A small brushed motor needs a pinion on its shaft to drive the first nylon gear of a servo. Sizes in mm, measured along the shaft from the motor's front face.

- Shaft: 1.5 across, ending at 4.4. The motor's nose, which stands still, ends at 1.4.
- Mating wheel: 46 teeth, module 0.3, 20°, shift -0.4, face from 2.9 to 3.9, centres 8.25. Ratio 46:9.
- It goes in through a tunnel 4.2 across that narrows to 4.0.
- Torque 2.6 mN m at a 6 V stall, in both directions; 13,000 rpm free on 4.8 V.
- It must stay on the shaft without a key or glue.
- The shop's finest hob is module 0.3.
- 200,000 a year.

Nine teeth at module 0.3, the finest the shop can hob, give the ratio with the smallest pinion. Shifted outward by 0.4 module they keep a strong root, and the outside is 3.54 mm, which passes the tunnel.

The wall between tooth root and bore is 0.36 mm. It has to hold a press fit, so the part is brass, not plastic. C360 turns and hobs quickly from rod.

The bore is 1.48 mm on a 1.5 mm shaft. That 0.02 mm of interference carries the torque both ways with no key. The teeth are hobbed on the finished bore, so they run true to the shaft at motor speed.

At 2.3 mm long, and flush with the shaft's end, the pinion covers from 2.1 to 4.4 mm. The wheel's face lies well inside that, and the nose stays 0.7 mm clear.

The part in build123d (millimetres):

```python
"""Motor pinion. z = 0 is its end toward the motor, 2.1 mm from the motor's front face; +z runs to the shaft's end."""

import math
from collections import namedtuple
from build123d import *

Teeth = namedtuple("Teeth", "count shift thinning addendum dedendum", defaults=[1, 1.25])
Stage = namedtuple("Stage", "module centres face pinion wheel")
STAGE_1 = Stage(0.3, 8.25, 1, Teeth(9, 0.4, 0.02), Teeth(46, -0.4, 0.14))
PRESSURE_ANGLE = 20
PINION_L, PINION_BORE = 2.3, 1.48


def gear_outline(module, teeth, shift, thinning, addendum, dedendum, tooth_at):
    """Involute teeth; each root is one arc, tangent to both flanks. One tooth points tooth_at degrees from +x."""
    alpha, step = math.radians(PRESSURE_ANGLE), math.tau / teeth
    pitch_r = module * teeth / 2
    base_r, tip_r, root_r = pitch_r * math.cos(alpha), pitch_r + module * (addendum + shift), pitch_r - module * (dedendum - shift)

    def involute(angle):
        return math.tan(angle) - angle

    def slope(r):
        return math.acos(min(base_r / r, 1))

    def half_tooth(r):
        return (math.pi / 2 + 2 * shift * math.tan(alpha) - thinning) / teeth + involute(alpha) - involute(slope(r))

    def polar(r, angle):
        return r * math.cos(angle), r * math.sin(angle)

    # The flank's foot is where the tangent arc just reaches the root circle
    low, high = root_r, root_r + module
    for _ in range(30):
        foot_r = (low + high) / 2
        half_gap = step / 2 - half_tooth(foot_r)
        floor_r = foot_r * (math.cos(slope(foot_r)) - math.sin(half_gap)) / math.cos(slope(foot_r) + half_gap)
        low, high = (foot_r, high) if floor_r < root_r else (low, foot_r)

    radii = [foot_r + (tip_r - foot_r) * k / 5 for k in range(6)]
    rising, falling = ([polar(r, side * half_tooth(r)) for r in radii] for side in (-1, 1))
    with BuildLine() as tooth:
        for side, flank in ((-1, rising), (1, falling)):
            Spline(*flank, tangents=[polar(1, side * (half_tooth(r) - slope(r))) for r in (foot_r, tip_r)])
        ThreePointArc(rising[-1], (tip_r, 0), falling[-1])
        ThreePointArc(falling[0], polar(root_r, step / 2), polar(foot_r, step - half_tooth(foot_r)))
    return Face(Wire([edge.rotate(Axis.Z, tooth_at + 360 * k / teeth) for k in range(teeth) for edge in tooth.edges()]))


def pinion_outline(stage, toward):
    """A tooth points toward the mating wheel."""
    return gear_outline(stage.module, *stage.pinion, toward)


with BuildPart() as pinion:
    with BuildSketch():
        add(pinion_outline(STAGE_1, 0))
        Circle(PINION_BORE / 2, mode=Mode.SUBTRACT)
    extrude(amount=PINION_L)

result = pinion.part
```
